Carries an upper pressure roll in a tablet press and, at one of two stations, yields upward against oil.

- Datum: the roll pin's axis of rotation, with the cylinder above it.
- Load: 150 kN, upward from the roll.
- Roll: 240 mm across, on a bearing 54 mm wide. The pin's 70 mm journal is 3 mm off centre; a quarter turn of the pin takes this offset from straight down to level, never upward. The pin goes in from the outer side, through the bearing, and one M10 screw clamps its flange, 51 mm from the pin's axis and 45° above level, on the right as seen from outside.
- Cylinder: bore 100 mm, lower face 170.4 above the datum, roof at 250. Stroke 5 mm, ending on the roof.
- A tie bolt M36x2 comes down through the roof inside a 50 mm sleeve, and is tightened to 180 kN against the part. It reaches 55 mm in.
- A fixed bronze key stands 57.05 mm from the ram's axis, on the outer side, and must stop rotation. It is 72 mm wide and reaches from 154.4 to 170.4 above the datum.
- 80 a year.

Fork and ram are one piece, so no joint lies in the load path. It is sawn from hardened and tempered 42CrMo4 bar; the ram is turned and ground to 99.95 mm and the fork milled.

The ram ends 245 mm above the datum, 5 mm short of the roof. The fork's shoulder lies at 165, so 0.4 mm remains under the cylinder at full stroke.

The cheeks are 54.2 mm apart and 29.9 mm thick. The slot's end, at 126 mm, clears the roll by more than 5 mm. Each cheek carries 75 kN, which on the smaller pin seat is 75,000/(60 × 29.9) = 42 MPa.

The outer seat is 78 mm, because the offset journal reaches 38 mm from the axis and must pass through. The inner one is 60 mm, so that the pin's end passes the bearing. The flat outer face, 57 mm from the axis, runs along the key.

The model, in build123d:

```python
"""Upper fork."""

from functools import cache
from math import cos, radians, sin
from build123d import *

def polar(r, angle, about=(0, 0)):
    return about[0] + r * cos(radians(angle)), about[1] + r * sin(radians(angle))


HERE = Location()
ROLL_R = 120
FORK_GAP = 27.1
FORK_HALF = 57
CHEEK_R = 52
FORK_BACK = 165
RAM_D = 100
RAM_END = 245
PIN_SCREW_R = 51
PIN_SCREW_AT = 225
PIN_SEATS = (60, 78)
RAM_THREAD = 36
RAM_THREAD_L = 72
FORK_THROAT = ROLL_R + 6
PITCH = {3: 0.5, 4: 0.7, 5: 0.8, 6: 1, 8: 1.25, 10: 1.5, 12: 1.75, 16: 2, 20: 2.5, 30: 3.5}
CORE = {3: 2.5, 4: 3.3, 5: 4.2, 6: 5, 8: 6.8, 10: 8.5, 12: 10.2, 16: 14, 20: 17.5, 30: 26.5}
RUN = 0.05
ADD = Mode.ADD
CUT = Mode.SUBTRACT
CENTRE = [(0, 0)]


def pull(sketch, start, end, axis="Z", mode=ADD, place=HERE):
    """Extrudes a sketch from start to end along an axis."""
    plane = {"X": Plane.YZ.offset(min(start, end)), "Y": Plane.XZ.offset(-max(start, end)), "Z": Plane.XY.offset(min(start, end))}[axis]
    seat = place * plane.location
    extrude(sketch.moved(seat).faces(), amount=abs(end - start), dir=Plane(seat).z_dir, mode=mode)


def discs(d, start, end, at=CENTRE, axis="Z", mode=ADD, place=HERE):
    with BuildSketch(mode=Mode.PRIVATE) as outline:
        with Locations(*at):
            Circle(d / 2)
    pull(outline.sketch, start, end, axis, mode, place)


def holes(d, start, end, at=CENTRE, axis="Z", place=HERE):
    discs(d, start, end, at, axis, CUT, place)


def tapped(d, face, depth, at=CENTRE, axis="Z", place=HERE):
    """Blind threads from a face, with the core hole two pitches deeper; depth has the sign of its direction."""
    holes(d, face, face + depth, at, axis, place)
    holes(CORE[d], face, face + depth * (1 + 2 * PITCH[d] / abs(depth)), at, axis, place)


def pads(width, length, start, end, at=CENTRE, r=0, axis="Z", mode=ADD, place=HERE):
    with BuildSketch(mode=Mode.PRIVATE) as outline:
        with Locations(*at):
            RectangleRounded(width, length, r) if r else Rectangle(width, length)
    pull(outline.sketch, start, end, axis, mode, place)


def pockets(width, length, start, end, at=CENTRE, r=0, axis="Z", place=HERE):
    pads(width, length, start, end, at, r, axis, CUT, place)


def shape(points):
    """A closed outline; a third number rounds that corner."""
    flat = [p[:2] for p in points]
    clockwise = sum(a[0] * b[1] - a[1] * b[0] for a, b in zip(flat, flat[1:] + flat[:1])) < 0
    with BuildSketch(mode=Mode.PRIVATE) as outline:
        Polygon(*(flat[::-1] if clockwise else flat), align=None)
        for x, y, r in (p for p in points if len(p) == 3):
            fillet(outline.vertices().sort_by_distance((x, y, 0))[0], r)
    return outline.sketch


def turned(profile, mode=ADD, place=HERE, span=(0, 360)):
    """Revolves an outline of (radius, z) about z."""
    seat = place * Rot(0, 0, span[0]) * Plane.XZ.location
    revolve(shape(profile).moved(seat).faces(), Axis(place.position, Plane(place).z_dir), span[1] - span[0], mode=mode)


def fork_blank(end, nut):
    """Cheeks on a ram that ends so far from the pin's axis, which is the x axis; its M36x2 thread begins at nut. Drawn upside down: the ram points along -z, and +x is the outer side."""
    ram = (RAM_D - RUN) / 2
    discs(2 * CHEEK_R, -FORK_HALF, FORK_HALF, axis="X")
    pads(2 * FORK_HALF, 2 * CHEEK_R, -FORK_BACK, 0)
    pockets(2 * FORK_GAP, 2 * FORK_THROAT, -CHEEK_R, CHEEK_R, r=12, axis="Y")
    turned([(0, -end), (ram - 1.5, -end), (ram, 4 - end), (ram, -FORK_BACK), (0, -FORK_BACK)])
    holes(PIN_SEATS[0], -FORK_HALF, 0, axis="X")
    holes(PIN_SEATS[1], 0, FORK_HALF, axis="X")
    tapped(10, FORK_HALF, -19, [polar(PIN_SCREW_R, PIN_SCREW_AT)], "X")
    holes(RAM_THREAD, -nut, RAM_THREAD_L - nut)
    holes(RAM_THREAD - 2, -nut, RAM_THREAD_L + 6 - nut)


@cache
def make_upper_fork():
    with BuildPart() as fork:
        fork_blank(RAM_END, RAM_END)
    return fork.part


result = make_upper_fork()
```
